Right side member of a belt conveyor, 100 a year. Datum: x from centreline, y from nose, z from floor, in mm. Inner face x 405; ends y 2 and 1996.

- Base tubes, top z 135: M6 from below, x 424, y 60, 660, 1130, 1640, 1976.
- Cover, 1.5 thick, rests at z 253.5. At the nose its outside slopes from y 0, z 225 up to y 36, z 255; the web stays inside it.
- 16 roller axles, M6: z 209, y 32 to 677.
- Idler block, tongue 44 x 36: z 186, y 758, slides 20 forward, 10 back. Its jack lug: two M6, y 815, z 171 and 201.
- Drive shaft, 25 diameter: z 186, y 1935, withdrawn rearward. Bearing: two M10, 45 from the axis, 40° aslant.
- Belt bed, M5: z 206, y 900 to 1800 every 300.
- Belt guide, M5: z 157, y 1260, 1380, 1500.
- Apron, M5: y 19, z 152 and 177.
- M8 sensor: y 655.5, z 236.
- Outfeed, M6 from the rear: x 425, z 215.

Loads: belt 925 N, a foot 1000 N.

Rollers, drums, bed and guides all fix to one plane, so one laser-cut sheet sets their positions in a single cut. It is 3 mm S235, folded to a channel 118.5 mm high with 35 mm flanges turned outward. The inner face stays plain for rollers and belt, the lower flange stands on the base tubes, and the upper one carries the cover.

The idler's window is 74 x 36.6 mm: the 44 mm tongue plus 30 mm of travel, with 0.6 mm play in height. Its ends are the take-up's stops.

The drive shaft sits in a 28 mm slot that is open at the rear, so the whole drum slides out. Above the slot a tab folds outward to take the outfeed's bolt. Holes for M6 clinch nuts in flange and tab let both joints be tightened from one side.

CAD program (CadQuery, mm):

```python
"""Side plate right. A channel that carries rollers, drums and bed; its web is the rail's inner face, and a tab at its end takes the outfeed."""

import math
import cadquery as cq

LENGTH = 2000
SKIN = 1.5
PLATE = 3
CLEAR = {3: 3.4, 4: 4.5, 5: 5.5, 6: 6.6, 8: 9, 10: 11}  # ISO 273 clearance holes
CLINCH_HOLE = {4: 5.4, 5: 6.4, 6: 8.7}
RAIL_IN, RAIL_TOP = 405, 255
NOSE_Y, NOSE_Z = 36, 225
APRON_SCREWS = [(19, 152), (19, 177)]
BASE_TUBE, BASE_Z = 40, 95  # welded frame
BASE_TOP = BASE_Z + BASE_TUBE
BASE_REAR = LENGTH - 4
MEMBER_Y = (60, 660, 1130, 1640, BASE_REAR - BASE_TUBE / 2)
FLANGE_OUT = 440
PLATE_BOLT_X = 424
BED = 228
ROLLERS, ROLLER_PITCH, ROLLER_FIRST = 16, 43, 32
ROLLER_D = 38
ROLLER_Y = [ROLLER_FIRST + i * ROLLER_PITCH for i in range(ROLLERS)]
ROLLER_Z = BED - ROLLER_D / 2
OUTFEED_BOLT = (425, 215)
BELT_T = 2
DRUM_D = 80
DRUM_Z = BED - BELT_T - DRUM_D / 2
IDLER_Y = 758
DRIVE_Y = 1935
FLANGE_UNIT_PITCH, FLANGE_UNIT_TURN, SHAFT_SLOT = 90, 40, 28  # UCFL204, set aslant beside the slot by which the drum comes out
TAKE_UP = 30
SLACK = 10
TONGUE_L = 44
TONGUE_H = 36
TONGUE_R = 4
LUG_Y = 815
LUG_PITCH = 30
SLIDER_SCREW_Y, SLIDER_SCREW_Z = (900, 1200, 1500, 1800), 206
GUIDE_Y = 1380
GUIDE_Z = 151
GUIDE_SCREWS = (-120, 0, 120)
GUIDE_SCREW_UP = 6
INFEED_BEAM = (ROLLER_Y[-1] - ROLLER_PITCH / 2, BED + 8)
BEAM_HOLE = 8.5


def at_x(x):
    """The plane on which a sketch reads (y, z); it extrudes toward +x."""
    return cq.Workplane("YZ", origin=(x, 0, 0))


def at_y(y):
    """The plane on which a sketch reads (x, z); it extrudes toward -y."""
    return cq.Workplane("XZ", origin=(0, y, 0))


def at_z(z):
    return cq.Workplane("XY", origin=(0, 0, z))


def holes(plane, spots, d, reach):
    """Cutters for holes that reach to each side of the plane."""
    return plane.pushPoints(spots).circle(d / 2).extrude(reach, both=True)


def both(value):
    return (-value, value)


FLANGE_BOLTS = [(DRIVE_Y + r * math.cos(math.radians(FLANGE_UNIT_TURN)), DRUM_Z + r * math.sin(math.radians(FLANGE_UNIT_TURN))) for r in both(FLANGE_UNIT_PITCH / 2)]

top, front = RAIL_TOP - SKIN, 2
flange_front, bend = NOSE_Y + 6, 2 * PLATE
rear, tab = BASE_REAR - bend - PLATE, DRUM_Z + SHAFT_SLOT / 2 + 4
low, high = BASE_TOP + bend + 2, top - bend - 2

channel = (
    at_y(rear)
    .moveTo(FLANGE_OUT, BASE_TOP)
    .lineTo(RAIL_IN + bend, BASE_TOP)
    .tangentArcPoint((RAIL_IN, BASE_TOP + bend), relative=False)
    .lineTo(RAIL_IN, top - bend)
    .tangentArcPoint((RAIL_IN + bend, top), relative=False)
    .lineTo(FLANGE_OUT, top)
    .lineTo(FLANGE_OUT, top - PLATE)
    .lineTo(RAIL_IN + bend, top - PLATE)
    .tangentArcPoint((RAIL_IN + PLATE, top - bend), relative=False)
    .lineTo(RAIL_IN + PLATE, BASE_TOP + bend)
    .tangentArcPoint((RAIL_IN + bend, BASE_TOP + PLATE), relative=False)
    .lineTo(FLANGE_OUT, BASE_TOP + PLATE)
    .close()
    .extrude(rear - flange_front)
)
nose = (
    at_x(RAIL_IN)
    .polyline([(front, low), (flange_front, low), (flange_front, high), (front + (high - NOSE_Z + 1) * NOSE_Y / (RAIL_TOP - NOSE_Z), high), (front, NOSE_Z - 1)])
    .close()
    .extrude(PLATE)
)
outfeed_tab = (
    at_z(tab)
    .moveTo(RAIL_IN, rear)
    .lineTo(RAIL_IN, BASE_REAR - bend)
    .tangentArcPoint((RAIL_IN + bend, BASE_REAR), relative=False)
    .lineTo(FLANGE_OUT, BASE_REAR)
    .lineTo(FLANGE_OUT, BASE_REAR - PLATE)
    .lineTo(RAIL_IN + bend, BASE_REAR - PLATE)
    .tangentArcPoint((RAIL_IN + PLATE, BASE_REAR - bend), relative=False)
    .lineTo(RAIL_IN + PLATE, rear)
    .close()
    .extrude(high - tab)
)
plate = channel.union(nose).union(outfeed_tab)

window = (
    at_x(RAIL_IN)
    .center(IDLER_Y + SLACK - TAKE_UP / 2, DRUM_Z)
    .rect(TONGUE_L + TAKE_UP, TONGUE_H + 0.6)
    .extrude(PLATE)
    .edges("|X")
    .fillet(TONGUE_R - 1)
)
shaft_slot = (
    at_x(RAIL_IN)
    .center(BASE_REAR, DRUM_Z)
    .slot2D(2 * (BASE_REAR - DRIVE_Y) + SHAFT_SLOT, SHAFT_SLOT)
    .extrude(PLATE)
)
plate = plate.cut(window).cut(shaft_slot)

for spots, d in (
    ([(y, ROLLER_Z) for y in ROLLER_Y], CLEAR[6]),
    (FLANGE_BOLTS, CLEAR[10]),
    ([(y, SLIDER_SCREW_Z) for y in SLIDER_SCREW_Y] + [(GUIDE_Y + y, GUIDE_Z + GUIDE_SCREW_UP) for y in GUIDE_SCREWS], CLEAR[5]),
    ([INFEED_BEAM], BEAM_HOLE),
    (APRON_SCREWS, CLEAR[5]),
    ([(LUG_Y, DRUM_Z + z) for z in both(LUG_PITCH / 2)], CLEAR[6]),
):
    plate = plate.cut(holes(at_x(RAIL_IN), spots, d, PLATE))
plate = plate.cut(holes(at_z(BASE_TOP), [(PLATE_BOLT_X, y) for y in MEMBER_Y], CLINCH_HOLE[6], PLATE))
plate = plate.cut(holes(at_y(BASE_REAR), [OUTFEED_BOLT], CLINCH_HOLE[6], PLATE))

result = plate
```
